This cover closes the foot end of a bed-top leg exerciser, over its motor and mains parts, and holds the screen. Coordinates: x from the centreline, y from the nose line, z from the bed.

- Lower half: meets at z = 29; rim 300 mm wide, y = 3 to 182, with a 122 mm neck to y = 215. A tongue 2 high and 1.3 thick stands along its inner edge.
- Screw towers from below: (±36, 32), (±127, 58), (±131, 160), tops at z = 50, 33 and 60
- Rail through the neck: 112 wide, top at z = 56. A 5.5 mm fin travels above its centre as far as y = 190, between two rubber lips that lie on the rail, 26 wide together and up to z = 57.2.
- Motor: 36 mm across, axis z = 33, y = 14 to 110
- Screen centred at y = 87: glass 108 x 62, screws 128 x 66, their seat 9 mm behind the glass front. A foam gasket, squeezed to 1 mm, lies between module and cover, and a 0.5 mm film surround is bonded over the cover's face and the glass's rim
- Rear wall: 12 mm socket left, 20 mm switch right
- Wiped daily, spills, knocks; V-0 near mains
- 1,500 a year

A closed shell with screw bosses, a screen seat and a V-0 rating, 1,500 times a year, suits injection moulding in flame-retardant ABS. The wall is 3 mm.

The mould parts at the seam, and the side walls lean 3°. A raised pod carries the screen and slopes up toward the rear. At the screen's centre its face is at z = 70, which keeps the module's seat about 7 mm above the motor even at the front screws.

The window is about 109 x 63 mm, so the glass can lie flush. Four 6.5 mm bosses end 9 mm below the face, where the module seats. Six 7.5 mm bosses come down to the towers, with pilots for tapping screws from below, so no screw shows on top.

A recess 1.5 wide and 2.2 high takes the tongue with 0.2 mm of play. The neck is notched for the rail, and a 28 mm slot from y = 186 lets the fin in and clears the rail's lips at the mouth. The two rear holes lie across the mould's pull, so they are drilled in a jig rather than formed by slides. The four screen pilots stand square to the sloping face, so they are moulded at 1.6 mm and drilled out to 2.2 mm.

The model, in FreeCAD:

```python
"""Foot housing upper."""

import math
import FreeCAD as App
import Part
from FreeCAD import Vector

SIDES = (-1, 1)  # left and right, seen from the foot end
WALL = 3
SEAM = 29
LIP_H, LIP_W, LIP_PLAY = 2, 1.3, 0.2  # tongue along the seam
FOOT_PLAN = [(0, 12, 50), (145, 36, 34), (151, 120, 300), (145, 182, 18)]  # right half: x, y, corner radius
NOSE_PLAN, NOSE_TOP = [(0, -8.5, 95), (96, 40, 70), (96, 176, 28)], 44
POD_PLAN, POD_END, POD_BLEND = [(0, -5, 92), (93, 42, 67), (93, 220, 10)], 170, 6  # the screen's pod stands on the nose, and runs out into the sloping top
FOOT_TOP = ((50, 46), (160, 74.5))  # y, z
POD_TOP = ((0, 63), (150, 75))
LOWER_DRAFT, UPPER_DRAFT, POD_DRAFT = 3, 3, 14
COLLAR_HALF, COLLAR_TOP, COLLAR_R = 61, 61, 16
FOOT_COLLAR = (160, 215)
SLOT_HALF, SLOT_ENDS = 14, (186, 816)
FOOT_TOWERS = [(36, 32, 50), (127, 58, 33), (131, 160, 60)]  # x, y, top
BOSS_D = 7.5
CASE_PILOT, SMALL_PILOT, PILOT_SKIN = 2.7, 2.2, 1.3  # for 3.5 and 2.9 tapping screws
SCREEN_Y = 87
VIEW_W = 105
VIEW_H = 59
SCREEN_T = 5
GLASS_W, GLASS_H = VIEW_W + 3, VIEW_H + 3  # the touch glass lies flush, and the surround is bonded over its rim
GASKET_GAP = 1
SCREEN_SINK = WALL + GASKET_GAP
SCREEN_SEAT = SCREEN_SINK + SCREEN_T  # its board, under the housing's face
SCREEN_HOLES = (128, 66)
SOCKET_AT, ROCKER_AT = (-100, 51), (106, 54)  # x, z in the rear wall
RAIL_HALF, RAIL_TOP = 56, 56


def tan(degrees):
    return math.tan(math.radians(degrees))


def pairs(points):
    """Each point on the left and on the right."""
    return [(side * p[0], *p[1:]) for p in points for side in SIDES]


def whole(half):
    """A symmetric outline from its right half, which runs anticlockwise."""
    return [*half, *[(-x, y, r) for x, y, r in reversed(half) if x]]


def frame(origin, z_dir, x_dir=Vector(1, 0, 0)):
    """A placement with its z and x along the given directions."""
    return App.Placement(origin, App.Rotation(x_dir, z_dir.cross(x_dir), z_dir, "ZXY"))


XY = App.Placement()
XZ = frame(Vector(0, 0, 0), Vector(0, -1, 0))


def route(corners, inset=0):
    """Lines and tangent arcs along corners (x, y, radius), moved to their left by inset."""
    points, ends, arcs = [Vector(c[0], c[1], 0) for c in corners], [], []
    for k, p in enumerate(points):
        before = (p - points[k - 1]).normalize()
        after = (points[(k + 1) % len(points)] - p).normalize()
        bend = math.atan2(before.cross(after).z, before.dot(after))
        inward = Vector(0, 0, 1).cross(before + after).normalize()
        p = p + inward * (inset / math.cos(bend / 2))
        radius = corners[k][2] - math.copysign(1, bend) * inset if corners[k][2] else 0
        run = max(radius, 0) * abs(math.tan(bend / 2))
        ends.append((p - before * run, p + after * run))
        if run > 1e-6:
            middle = p + inward * math.copysign(radius / math.cos(bend / 2) - radius, bend)
            arcs.append([Part.Arc(ends[k][0], middle, ends[k][1]).toShape()])
        else:
            arcs.append([])
    edges = []
    for k in range(len(points)):
        edges += [*arcs[k], Part.LineSegment(ends[k][1], ends[(k + 1) % len(points)][0]).toShape()]
    return Part.Wire(edges)


def plan(corners, inset=0):
    return Part.Face(route(corners, inset))


def slab(face, start, end, plane=XY):
    """A face drawn on a plane, from start to end along its normal."""
    body = face.translated(Vector(0, 0, start)).extrude(Vector(0, 0, end - start))
    return body.transformed(plane.toMatrix())


def tapered(corners, start, end, draft, inset=0):
    """An outline that narrows by its draft from start to end."""
    bottom = route(corners, inset).translated(Vector(0, 0, start))
    top = route(corners, inset + (end - start) * tan(draft)).translated(Vector(0, 0, end))
    return Part.makeLoft([bottom, top], True, True)


def peg(x, y, start, end, d, draft=1, plane=XY):
    """A round boss or core pin, d across at start and narrower toward end."""
    height = end - start
    if draft:
        body = Part.makeCone(d / 2, d / 2 - height * tan(draft), height, Vector(x, y, start))
    else:
        body = Part.makeCylinder(d / 2, height, Vector(x, y, start))
    return body.transformed(plane.toMatrix())


def fused(*solids):
    return solids[0].fuse(list(solids[1:])).Solids[0]


def room(plane, inset=0):
    """The room above a plane that is lowered by inset."""
    return Part.makeBox(1998, 1998, 400 + inset, Vector(-999, -999, -inset)).transformed(plane.toMatrix())


def roof(top, inset):
    """The room above a top face, given by two points (y, z)."""
    (y0, z0), (y1, z1) = top
    return room(frame(Vector(0, y0, z0), Vector(0, z0 - z1, y1 - y0)), inset)


def hood(corners, seam, top, draft, edge, inset):
    """A drafted body from the seam to a flat or sloping top, with a rounded edge."""
    if isinstance(top, tuple):
        body = tapered(corners, seam, seam + 56, draft, inset).cut(roof(top, inset)).Solids[0]
    else:
        body = tapered(corners, seam, top - inset, draft, inset)
    rim = [e for e in body.Edges if min(abs(v.Z - seam) for v in e.Vertexes) > 0.01]
    return body.makeFillet(edge - inset, rim).Solids[0] if edge > inset else body


POD = frame(
    Vector(0, SCREEN_Y, POD_TOP[0][1] + SCREEN_Y * (POD_TOP[1][1] - POD_TOP[0][1]) / POD_TOP[1][0]),
    Vector(0, POD_TOP[0][1] - POD_TOP[1][1], POD_TOP[1][0]),
)
SCREEN_SCREWS = pairs([(SCREEN_HOLES[0] / 2, way * SCREEN_HOLES[1] / 2) for way in SIDES])


def on_wall(point, outward, z, draft):
    """A seat at height z on a drafted wall that passes through point at the seam; its y points up."""
    out, lean = Vector(*outward, 0).normalize(), tan(draft)
    return frame(Vector(*point, z) - out * ((z - SEAM) * lean), out + Vector(0, 0, lean), Vector(0, 0, 1).cross(out))


SOCKET, ROCKER = (on_wall((x, FOOT_PLAN[-1][1]), (0, 1), z, UPPER_DRAFT) for x, z in (SOCKET_AT, ROCKER_AT))
FOOT_UPPER_HOLES = [(SOCKET, 12.2), (ROCKER, 20)]  # GX12 socket, round rocker switch


def wall_holes(holes):
    return [peg(0, 0, -WALL - 1, 1, d, 0, seat) for seat, d in holes]


def collar(ends, top, inset):
    """The half of a housing's neck that lies round the rail."""
    root, mouth = ends
    half = COLLAR_HALF - (top - SEAM) * tan(LOWER_DRAFT)
    section = [(-COLLAR_HALF, SEAM - inset, 0), (COLLAR_HALF, SEAM - inset, 0), (half, top, COLLAR_R), (-half, top, COLLAR_R)]
    body = slab(plan(section, inset), -mouth, -root, XZ)
    return body.cut(room(frame(Vector(0, mouth - inset - 0.01, SEAM), Vector(0, 1, tan(LOWER_DRAFT))))).Solids[0]


def neck_plan(ends):
    return whole([(COLLAR_HALF, min(ends), 0), (COLLAR_HALF, max(ends), 0)])


FOOT_OUTLINES = [whole(FOOT_PLAN), whole(NOSE_PLAN), neck_plan(FOOT_COLLAR)]


def tongue(outlines, seam, outer, inner, height):
    """A ring on the seam between two insets of the outline."""
    ring = [fused(*[slab(plan(o, inset), seam - over, seam + height + over) for o in outlines]) for inset, over in ((outer, 0), (inner, 1))]
    return ring[0].cut(ring[1]).Solids[0]


def foot_upper_skin(inset):
    wings = hood(FOOT_OUTLINES[0], SEAM, FOOT_TOP, UPPER_DRAFT, 6, inset)
    pod = hood(whole(POD_PLAN), SEAM, POD_TOP, POD_DRAFT, 8, inset)
    pod = pod.cut(room(frame(Vector(0, POD_END, 0), Vector(0, 1, 0)))).Solids[0]
    top = fused(wings, pod)
    # the crease lies on both bodies; the level line where the pod runs out stays sharp
    crease = []
    for e in top.Edges:
        middle = e.valueAt((e.FirstParameter + e.LastParameter) / 2)
        if middle.z > SEAM + 1 and abs(middle.x) > 1:
            spot = Part.Vertex(middle)
            if all(body.distToShape(spot)[0] < 0.01 for body in (wings, pod)):
                crease.append(e)
    blended = top.makeFillet(POD_BLEND + inset, crease).Solids[0]
    return fused(blended, hood(FOOT_OUTLINES[1], SEAM, NOSE_TOP, UPPER_DRAFT, 5, inset), collar(FOOT_COLLAR, COLLAR_TOP, inset))


def rail_notch(ends):
    """Where the rail passes through the mouth of a collar."""
    half = RAIL_HALF + 0.8
    section = [(half + 0.8, SEAM - 3, 0), (half, 44, 0), (half - 6, 50, 0), (28, 52.5, 0), (27.5, RAIL_TOP + 0.8, 0)]
    return slab(plan(whole(section)), -ends[1] - 6, -ends[1] + 6, XZ)


def yoke_slot(ends, stop):
    """The slot in a collar's roof, into which the carriage's fin runs."""
    return tapered(whole([(SLOT_HALF, stop, 3), (SLOT_HALF, ends[1] + 6, 3)]), RAIL_TOP - 1, COLLAR_TOP + 4, 1)


def window(plane):
    outline = whole([(GLASS_W / 2 + 0.6, way * (GLASS_H / 2 + 0.6), 2) for way in SIDES])
    return tapered(outline, -WALL - 4, 4, 1, -0.1).translated(plane.Base)


def roof_bosses(spots, skin, d=BOSS_D):
    """Bosses that hang from the roof down to the towers."""
    return [peg(x, y, z, z + 25, d, -0.7).common(skin).Solids[0] for x, y, z in spots]


def screen_bosses():
    spots = [POD.multVec(Vector(x, y, -SCREEN_SEAT)) for x, y in SCREEN_SCREWS]
    above = room(POD, SCREEN_SEAT)
    bosses = [peg(p.x, p.y + 0.2, p.z - 1, p.z + SCREEN_SEAT - WALL + 0.7, 6.5, -1).common(above).Solids[0] for p in spots]
    return bosses, [peg(p.x, p.y - 0.25, p.z - 1, p.z + SCREEN_T + 1, 1.6, 0) for p in spots]


bosses, cores = screen_bosses()
shell = foot_upper_skin(0).cut(foot_upper_skin(WALL))
shell = shell.cut(tongue(FOOT_OUTLINES, SEAM, WALL - LIP_W - LIP_PLAY, WALL + 2, LIP_H + LIP_PLAY))
shell = shell.fuse([*roof_bosses(pairs(FOOT_TOWERS), foot_upper_skin(WALL / 2)), *bosses])
shell = shell.cut([*[peg(x, y, z, z + 12, CASE_PILOT + 0.1, 0.5) for x, y, z in pairs(FOOT_TOWERS)], *cores])
shell = shell.cut([rail_notch(FOOT_COLLAR), yoke_slot(FOOT_COLLAR, SLOT_ENDS[0]), window(POD)])
shell = shell.cut(wall_holes(FOOT_UPPER_HOLES))
shell = shell.cut([peg(x, y, -SCREEN_SEAT - 1, -PILOT_SKIN, SMALL_PILOT, 0, POD) for x, y in SCREEN_SCREWS])

result = shell.removeSplitter()
Part.show(result)
```
